The X-ray head's control console needs its dark front. It lies on a metal frame and surrounds screen, buttons and a loop handle. Datum: the head's roll axis, x towards the handle.

- Frame: x = -227 to 308, y = +-168, corner radii 42 mm (screen end) and 62 mm; its front edge is rounded by 6 mm.
- Handle opening: x = 131 to 268, y = +-139, corner radii 14 and 34 mm.
- Screen: 184.4 x 245.4 mm, middle at x = -40. It stands 3 mm proud of a flange that is bonded behind the front, and must end flush.
- Two 22 mm buttons at x = 99, y = +-128.
- A release key with M3 screws at x = 277, y = +-46, which run through the front into the frame, and its 2.5 mm lead at x = 283, y = 20.
- Four M4 standoffs at x = -189, y = +-120 and x = 76, y = +-139. Their 16 mm bases are bonded behind the front, and screws from the frame's back hold them.

150 a year, so no tool for this piece.

A flat panel with many cut-outs and no tool budget suits laser cutting. Black acrylic gives a dark, glossy front and needs no paint. The laser leaves stress in the cut edges, which then craze under adhesive or alcohol wipes, so the panel is annealed at 70 to 80 °C before anything is bonded to it.

The screen stands 3 mm proud, so the sheet is 3 mm thick and the two end flush. It must be extruded sheet, which keeps within 5%, or 0.15 mm; cast sheet of 3 mm may be 0.7 mm off. The screen's opening is 185 x 246 mm, 0.3 mm clear on each side.

The outline is 513 x 316 mm, from x = -211 to 302. That keeps it on the frame's flat, inside the 6 mm rounding, so no edge overhangs. Its corners are 32 and 56 mm, in keeping with the frame's.

The handle opening repeats the frame's own. Above and below it the panel is narrowest, at 19 mm, and there it lies on metal.

Holes of 22.3 mm take the buttons, 3.4 mm the key's screws and 4.5 mm its lead. There are no other holes in the face, so the panel is held from behind, by the four bonded standoffs; beside the handle the key's screws clamp it to the frame as well.

CAD program (FreeCAD, mm):

```python
"""Console glass."""

import FreeCAD as App
import Part
from FreeCAD import Vector

TUBE_X = -62
CONSOLE_X = (TUBE_X - 165, TUBE_X + 370)
CONSOLE_Z = 168
WINDOW_X, WINDOW_Z, SCREEN_X, SCREEN = (TUBE_X + 193, TUBE_X + 330), 139, TUBE_X + 22, (185, 246)
BUTTONS, GLASS_T = [(TUBE_X + 161, z) for z in (-128, 128)], 3
RELEASE_X, RELEASE_SCREWS = WINDOW_X[1] + 9, (-46, 46)
KEY_WAY = [(TUBE_X + 152, WINDOW_Z + 6), (RELEASE_X + 6, WINDOW_Z + 6, 45), (RELEASE_X + 6, 20)]
CLEAR = {3: 3.4, 4: 4.5, 5: 5.5, 6: 6.6, 8: 9, 10: 11, 12: 12.5}


def prism(points, height):
    """An outline from corners (u, v, radius), extruded up from z = 0."""
    corners = [Vector(u, v, 0) for u, v, _ in points]
    solid = Part.Face(Part.makePolygon(corners + corners[:1])).extrude(Vector(0, 0, height))
    for u, v, r in points:
        middle = Vector(u, v, height / 2)
        solid = solid.makeFillet(r, [e for e in solid.Edges if e.CenterOfMass.distanceToPoint(middle) < 0.001])
    return solid


def holes(d, points, depth):
    return [Part.makeCylinder(d / 2, depth, Vector(u, v, 0)) for u, v in points]


WINDOW = [(WINDOW_X[0], -WINDOW_Z, 14), (WINDOW_X[1], -WINDOW_Z, 34), (WINDOW_X[1], WINDOW_Z, 34), (WINDOW_X[0], WINDOW_Z, 14)]

(x0, x1), z = CONSOLE_X, CONSOLE_Z
glass = prism([(x0 + 16, 10 - z, 32), (x1 - 6, 10 - z, 56), (x1 - 6, z - 10, 56), (x0 + 16, z - 10, 32)], GLASS_T)
glass = glass.cut(prism(WINDOW, GLASS_T))
glass = glass.cut(Part.makeBox(SCREEN[0], SCREEN[1], GLASS_T, Vector(SCREEN_X - SCREEN[0] / 2, -SCREEN[1] / 2, 0)))
glass = glass.cut(
    holes(22.3, BUTTONS, GLASS_T)
    + holes(CLEAR[3], [(RELEASE_X, v) for v in RELEASE_SCREWS], GLASS_T)
    + holes(CLEAR[4], KEY_WAY[-1:], GLASS_T)
)

result = glass
Part.show(result)
```
